A steel switchgear rack is earthed through this piece to a copper bar on the transformer tank beside it, for faults of 24 kA lasting 3 s. The bar's face and the rear face of the rack's flange are upright and at right angles; from the line where their planes meet, the bar has an M12 thread at 37 and the flange, 3 thick, a 13.5 hole at 33, at one height. Rack and tank are separate weldments that may stand 2 mm out of place either way, and the yearly need is 200.

The difficulty is tolerance: two weldments meet here, and a stiff copper bar won't stretch to suit. Both holes are therefore 17.5 for M12 bolts, which gives 2.75 of play each way, and the bolts' 29 washers still cover them.

The bar is 40 × 8. Its 320 mm² carries 24 kA for 3 s at 24,000 × √3/320 = 130 A√s/mm². The wide holes sit inside the bolted laps.

Bent once, it has legs of 57 and 53 over the outside, each 20 past its hole. Both bolt heads stand inside the corner: with the holes at 37 and 33 they clear each other and the 8 mm inside bend.

Bent and drilled copper bar needs no tools of its own. Tin protects the contact with the steel flange.

The part in FreeCAD (millimetres):

```python
"""Rack link. Earths the rack with 320 mm2, which bear 24 kA for 3 s; its origin is the corner between the earth bar and the rack's flange."""

import FreeCAD as App
import Part
from FreeCAD import Vector

LENGTH = 2800
WIDE_CLEAR = {6: 9, 8: 12, 12: 17.5}  # where two weldments meet
WIDE = 750
NARROW = 620
DOOR_GAP = 8
DOOR_EDGE = (LENGTH - 2 * WIDE - 2 * NARROW - 3 * DOOR_GAP) / 2
SEAM_1 = DOOR_EDGE + WIDE + DOOR_GAP / 2
SEAM_2 = SEAM_1 + WIDE + DOOR_GAP
SEAM_3 = SEAM_2 + NARROW + DOOR_GAP
TANK_L = 1280
TANK_X, TANK_Y = (SEAM_1 + SEAM_3) / 2, 560
PAD_H = 20
EARTH_BAR, EARTH_LINK_T, EARTH_HOLES = (360, 40, 12), 8, (-160, -50, 0, 50, 160)
BAR_END = (20, 60)
RACK_Y = (100, 363)
RACK_BOND_X = 2170  # this link's bolt, on a bare patch of the rack's rear flange

EARTH_FACE_X = TANK_X + TANK_L / 2 + PAD_H + EARTH_BAR[2]

x, y = RACK_BOND_X - EARTH_FACE_X, TANK_Y + EARTH_HOLES[0] - RACK_Y[1]
t, width = EARTH_LINK_T, EARTH_BAR[1]
end_x, end_y = x + BAR_END[0], y + BAR_END[0]

points = [(0, 0), (end_x, 0), (end_x, t), (t, t), (t, end_y), (0, end_y), (0, 0)]
outline = Part.makePolygon([Vector(px, py, -width / 2) for px, py in points])
link = Part.Face(outline).extrude(Vector(0, 0, width))

# the bend: inside radius t, outside radius 2 t
for corner, radius in ((Vector(0, 0, 0), 2 * t), (Vector(t, t, 0), t)):
    edges = [e for e in link.Edges if e.CenterOfMass.distanceToPoint(corner) < 0.001]
    link = link.makeFillet(radius, edges)

r = WIDE_CLEAR[12] / 2
link = link.cut(Part.makeCylinder(r, t + 2, Vector(x, -1, 0), Vector(0, 1, 0)))
link = link.cut(Part.makeCylinder(r, t + 2, Vector(-1, y, 0), Vector(1, 0, 0)))

result = link
Part.show(result)
```
